This shaft winds a breaker's closing spring and then spins its cam. Along x from the cam's middle it carries: a spring crank, bore 22, from -97 to -61.2; a needle bearing, bore 25, to -49; a pawl carrier, cam and latch arm, bores 25, from -48.8 to 48.8; two roller clutches with needles, bore 25, from 49 to 109; and a flywheel, bore 22, from 112 to 152. Bearings and clutches have no inner rings. All hubs have keyways to DIN 6885, in one line. The spring pulls on the crank with up to 2350 N at x -127, reversing each turn, so that hub must not rock or creep; torque peaks near 90 N m. 2,000 a year.

Needles run directly on the shaft, so it needs a hard, ground surface over a tough core: 16MnCr5, turned, case-hardened and ground between centres. The crank's end stays soft for its thread. There the M8 hole would swallow a centre hole like the one in the flywheel's end, 3.5 mm across, so its mouth has a 60 deg countersink, 10 mm across, to grind on.

The middle is 24.99 mm, with 22 mm seats at both ends whose shoulders locate crank and flywheel. Bending is close to its highest at the undercut beside the crank: 2350 N x 65.7 mm on 21.4 mm gives 160 MPa, and its 0.6 mm radius eases the notch.

The crank's seat is 0.035 mm oversize, for a press fit over the key. An M8 hole, 20 deep, takes a clamping screw. The shaft ends 0.5 mm inside the hub, so that a washer pulls on the hub and not on the shaft.

Four key seats lie in one line, and one of 56 mm serves both cam and latch arm. Their root radius is 0.2 mm, since DIN 6885 allows 0.25 mm at most: on a radius of 0.5 mm, standard keys would ride and stand up to 0.25 mm high, with only 0.3 mm free above them in the hubs. A groove 19 mm across holds the flywheel's clip.

The part in CadQuery (millimetres):

```python
"""Charging shaft. The spring crank is pressed on over its key, and an end screw clamps it against the shoulder.

The shaft lies along z, which is the brief's x, with the cam's middle at 0; the key seats are on its +x side."""

from math import radians, tan
import cadquery as cq

R6 = 0.035  # onto a ground seat for a keyed hub that must not rock: the middle of r6
RACE_PLAY = 0.01  # off a ground shaft on which needles run
END_PLAY = 0.2
KEY_ROOT = 0.2  # DIN 6885 allows 0.25 at most here, so that standard keys reach the floor
CENTRE_HOLE = 3
UNDERCUT = (0.6, 0.3, 1.1, 2.5)  # DIN 509 E: radius, depth, ramp, length
CHARGE_D = 25
CHARGE_END_D = 22
CHARGE_X = (-97, -61.2, 112, 157)
FLYWHEEL_L = 40
FLYWHEEL_GROOVE = (19, 1.8)
FLYWHEEL_CLIP_X = CHARGE_X[2] + FLYWHEEL_L + END_PLAY
KEYS = {"crank": (-79.5, 6, 6, 28, 7.5), "carrier": (-31, 8, 7, 32, 8.5), "cam": (18, 8, 7, 56, 8.5),
        "flywheel": (133, 6, 6, 36, 7.5)}  # middle along z, width, height, length, floor's distance from the axis
JOURNAL_PLAY = 0.02
CRANK_SCREW = (8, 20)
SCREW_CENTRE = 10  # across the 60 deg countersink at the screw hole's mouth
CRANK_END = CHARGE_X[0] + 0.5
LEAD = 0.4


def key_seat(seat, root=KEY_ROOT):
    """The cutter for a seat to DIN 6885 on the +x side of the shaft."""
    x, width, height, length, floor = KEYS[seat]
    return (
        cq.Workplane("YZ", origin=(floor, 0, 0))
        .center(0, x)
        .slot2D(length, width, 90)
        .extrude(height)
        .faces("<X")
        .edges()
        .fillet(root)
    )


radius, deep, ramp, length = UNDERCUT
_, low, high, top = CHARGE_X
crank_r = (CHARGE_END_D + R6) / 2
race_r = (CHARGE_D - RACE_PLAY) / 2
end_r = (CHARGE_END_D - JOURNAL_PLAY) / 2
groove, wide = FLYWHEEL_GROOVE

# Half section (radius, z), with a lead-in at both ends and an undercut at both shoulders
shaft = (
    cq.Workplane("XZ")
    .moveTo(0, CRANK_END)
    .lineTo(crank_r - LEAD, CRANK_END)
    .lineTo(crank_r, CRANK_END + LEAD)
    .lineTo(crank_r, low - length)
    .lineTo(crank_r - deep, low - length + ramp)
    .lineTo(crank_r - deep, low - radius)
    .tangentArcPoint((crank_r - deep + radius, low), relative=False)
    .lineTo(race_r, low)
    .lineTo(race_r, high)
    .lineTo(end_r - deep + radius, high)
    .tangentArcPoint((end_r - deep, high + radius), relative=False)
    .lineTo(end_r - deep, high + length - ramp)
    .lineTo(end_r, high + length)
    .lineTo(end_r, FLYWHEEL_CLIP_X)
    .lineTo(groove / 2, FLYWHEEL_CLIP_X)
    .lineTo(groove / 2, FLYWHEEL_CLIP_X + wide)
    .lineTo(end_r, FLYWHEEL_CLIP_X + wide)
    .lineTo(end_r, top - LEAD)
    .lineTo(end_r - LEAD, top)
    .lineTo(0, top)
    .close()
    .revolve(360, (0, 0, 0), (0, 1, 0))
)

# Centre hole in the flywheel's end, to grind the shaft between centres; the crank's end has its own round the screw hole
centre_hole = (
    cq.Workplane("XZ")
    .polyline([(0, top), (CENTRE_HOLE * tan(radians(30)), top), (0, top - CENTRE_HOLE)])
    .close()
    .revolve(360, (0, 0, 0), (0, 1, 0))
)
shaft = shaft.cut(centre_hole)

# Hole for the end screw, with a countersink as the centre at this end
screw_hole = cq.Workplane("XY", origin=(0, 0, CRANK_END)).circle(CRANK_SCREW[0] / 2).extrude(CRANK_SCREW[1])
shaft = shaft.cut(screw_hole)
screw_centre = (
    cq.Workplane("XZ")
    .polyline([(0, CRANK_END), (SCREW_CENTRE / 2, CRANK_END), (0, CRANK_END + SCREW_CENTRE / 2 / tan(radians(30)))])
    .close()
    .revolve(360, (0, 0, 0), (0, 1, 0))
)
shaft = shaft.cut(screw_centre)

for seat in KEYS:
    shaft = shaft.cut(key_seat(seat))

result = shaft
```
